The camera of a rescue drone looks out through this nose cover, which must stay see-through, keep out spray and come off for service. It may warm by 30 K in the sun. Make 20 a year.

Positions are (x,y,z) in mm: x from the middle, y aft, z up from the floor.

- It continues the hull's outer surface: tip at y = -308; 74 wide and z = 193 to 250 at y = -300; 106 wide and z = 168 to 260 at y = -283; 128 wide at y = -255.
- The hull's edge, from the side (y,z), with each corner's radius: (-259,265) 15, (-244,249) 10, (-275,230) 30, (-279,188) 55, (-241,141) 45, (-194,139) 10, (-194,116) 10, (-215,116) 10. It comes straight down to the first corner and leaves the last toward (-224,90).
- The seat lies 2.2 below the outer surface and carries foam tape 1 thick.
- M3 threads, seven a side, lie on lines from (0,-240,200) through (±18,-265,264), (±49,-258,249), (±52,-279,221), (±51,-280,187), (±47,-256.5,151.5), (±52,-226,134), (±58,-205,127). Their inserts end 1.6 below the outer surface.

Transparent, tough and doubly curved in small numbers points to polycarbonate sheet, here tinted, drawn over a polished plug. Acrylic is as transparent but cracks more readily at screw holes.

The finished wall is about 1.5, from 3 mm sheet. The nose is some 60 deep over a slanting mouth of 160 by 136, so the sheet stretches to about 1.8 times its area: 3 mm ends at 1.7 on average, more at the tip and less toward the edge, where 2 mm would end at only 1.1. The plug sets the inner face 1.5 below the hull's surface. Over a seat 2.2 below the surface this leaves 0.7 for the tape, which is squeezed by 30%. Fourteen screws spread that squeeze round the edge, and their inserts, 0.6 proud of the seat, stop it at 40%.

The holes are 3.4 for M3 screws, 0.2 of play all round. Warmed by 30 K, the 170 mm of polycarbonate between the farthest screws grows by 0.35, or 0.17 at each end, so the screws do not strain the holes even if the seat stays cold. The edge keeps 0.4 from the hull for the same reason.

Every corner of the trimmed edge has a radius of about 10 or more. A router cutter can follow it, and there is no sharp notch for a crack to start from.

The part in CadQuery (millimetres):

```python
"""Dome."""

import math
import cadquery as cq

LEAN = 1.5
SPINE_HALF = 26
HULL = [  # y, half width, keel, widest line, back, spine above the back, fullness above and below
    (-308, 6, 220, 226, 232, 0, 2, 2), (-306, 21, 207, 224, 241, 0, 2.2, 2.2), (-300, 37, 193, 220, 250, 0, 2.5, 2.5),
    (-283, 53, 168, 211, 260, 0, 2.6, 2.8), (-255, 64, 141, 206, 267, 0, 2.6, 2.9), (-220, 70, 119, 206, 275, 0, 2.6, 3.6),
    (-170, 72, 102, 206, 283, 0, 2.5, 5.5), (-124, 73, 96, 206, 287, 2, 2.5, 6), (-30, 73, 96, 206, 286, 9, 2.5, 6),
    (80, 73, 96, 206, 276, 20, 2.6, 6), (153, 73, 96, 206, 267, 28, 2.8, 6), (185, 70, 98, 206, 264, 30, 3, 5),
    (215, 63, 102, 206, 262, 31, 3.4, 2.8), (242, 57, 106, 206, 261, 31, 3.8, 2.2), (262, 52, 109, 206, 260, 31, 3.8, 2.1)]
DOME_WALL = 1.5
DOME_GAP = 0.4
DOME_EDGE = [(-259, 300, 0), (-259, 265, 15), (-244, 249, 10), (-275, 230, 30), (-279, 188, 55), (-241, 141, 45),
             (-194, 139, 10), (-194, 116, 10), (-215, 116, 10), (-224, 90, 0)]  # y, z, radius; corners as round as the trimming cutter
DOME_SCREWS = [(18, -265, 264), (49, -258, 249), (52, -279, 221), (51, -280, 187), (47, -256.5, 151.5), (52, -226, 134), (58, -205, 127)]
Y = cq.Vector(0, 1, 0)


def polar(r, angle):
    return r * math.cos(math.radians(angle)), r * math.sin(math.radians(angle))


def rounded(plane, corners):
    """A closed outline through corners (x, y, radius), the first of them sharp."""
    points = [cq.Vector(x, y, 0) for x, y, _ in corners]
    outline = cq.Workplane(plane).moveTo(points[0].x, points[0].y)
    for k in range(1, len(points)):
        p, r = points[k], corners[k][2]
        if not r:
            outline = outline.lineTo(p.x, p.y)
            continue
        back, on = (points[k - 1] - p).normalized(), (points[(k + 1) % len(points)] - p).normalized()
        half = back.getAngle(on) / 2
        start, end = p + back * (r / math.tan(half)), p + on * (r / math.tan(half))
        middle = p + (back + on).normalized() * (r / math.sin(half) - r)
        outline = outline.lineTo(start.x, start.y).threePointArc((middle.x, middle.y), (end.x, end.y))
    return outline.close()


def running(steps):
    """The distance run before each step, and after the last."""
    run = [0]
    for step in steps:
        run.append(run[-1] + step)
    return run


def step_at(run, s):
    """The number of the step that holds distance s."""
    return sum(start <= s for start in run) - 1


def evened(rows, count):
    """Rows at even steps, on curves through the given ones that never overshoot them."""
    steps = [math.hypot(b[0] - a[0], max(abs(v - u) for u, v in zip(a[1:5], b[1:5]))) for a, b in zip(rows, rows[1:])]
    rates = [[(v - u) / h for u, v in zip(a, b)] for a, b, h in zip(rows, rows[1:], steps)]
    slopes = [rates[0], *([2 * p * q / (p + q) if p * q > 0 else 0 for p, q in zip(a, b)] for a, b in zip(rates, rates[1:])), rates[-1]]
    run, out = running(steps), []
    for i in range(count):
        s = i * run[-1] / (count - 1)
        k = min(step_at(run, s), len(steps) - 1)
        t, h = (s - run[k]) / steps[k], steps[k]
        out.append([(1 + 2 * t) * (1 - t) ** 2 * a + t * (1 - t) ** 2 * h * p + t * t * (3 - 2 * t) * b + t * t * (t - 1) * h * q
                    for a, b, p, q in zip(rows[k], rows[k + 1], slopes[k], slopes[k + 1])])
    return out


def station(y, half, keel, widest, back, spine, n_up, n_down):
    """Points round one cross-section, from the keel; both halves lean in by the mould's draft."""
    quarters = []
    for high, n, count in ((keel - widest, n_down, 10), (back - widest, n_up, 15)):
        fine = []
        for k in range(201):
            c, s = polar(1, k * 0.45)
            r = (abs(c) ** n + s ** n) ** (-1 / n)
            x = (half - math.tan(math.radians(LEAN)) * abs(high) * r * s) * r * c
            fine.append(cq.Vector(x, y, widest + high * r * s + (high > 0) * spine * s / (1 + (x / SPINE_HALF) ** 6)))
        run = running((b - a).Length for a, b in zip(fine, fine[1:]))
        spots = [(step_at(run, run[-1] * k / count), run[-1] * k / count) for k in range(count)]
        quarters.append([fine[i] + (fine[i + 1] - fine[i]) * ((s - run[i]) / (run[i + 1] - run[i])) for i, s in spots] + [fine[-1]])
    port = quarters[0][::-1] + quarters[1][1:]
    return port + [cq.Vector(-p.x, p.y, p.z) for p in port[-2:0:-1]]


def hoop(points):
    return cq.Wire.assembleEdges([cq.Edge.makeSpline(points, periodic=True, parameters=list(range(len(points) + 1)))])


def inward(net, depth):
    """A net of rings, moved square to its own surface."""
    return [[p - (net[min(i + 1, len(net) - 1)][k] - net[max(i - 1, 0)][k]).cross(ring[(k + 1) % len(ring)] - ring[k - 1]).normalized() * depth
             for k, p in enumerate(ring)] for i, ring in enumerate(net)]


def fuselage(inset=0):
    """The hull's body, so far inside its outer surface."""
    stations = [station(*row) for row in evened(HULL, 32)]
    net = inward(stations, inset)
    nose, tail = [p + Y * inset for p in stations[0]], [cq.Vector(p.x, HULL[-1][0] + inset, p.z) for p in net[-1]]
    return cq.Solid.makeLoft([hoop(ring) for ring in (nose, *net[1:-1], tail)])


def on_skin(body, start, toward):
    """The place where a line from inside meets the outer surface; z points out of it."""
    start, toward = cq.Vector(start), cq.Vector(toward)
    inside = cq.Edge.makeLine(start, start + (toward - start) * 2).intersect(body)
    point = max((v.Center() for v in inside.Vertices()), key=lambda p: (p - start).Length)
    normal = cq.Workplane(obj=body).faces("%BSPLINE").val().normalAt(point)
    return cq.Plane(origin=point, xDir=Y - normal * normal.y, normal=normal)


def dome_screws(body):
    return [on_skin(body, (0, -240, 200), (side * x, y, z)) for side in (1, -1) for x, y, z in DOME_SCREWS]


def dome_side(margin):
    """All that lies ahead of the dome's edge, seen from the side, with a margin."""
    corners = DOME_EDGE + [(-340, DOME_EDGE[-1][1], 0), (-340, DOME_EDGE[0][1], 0)]
    return rounded("YZ", corners).offset2D(margin).extrude(90, both=True)


hull = fuselage()
result = (
    cq.Workplane(obj=hull)
    .intersect(dome_side(-DOME_GAP))
    .cut(cq.Workplane(obj=fuselage(DOME_WALL)))
)
for place in dome_screws(hull):
    result = result.cut(cq.Workplane(place).workplane(offset=1).circle(3.4 / 2).extrude(-4))
```
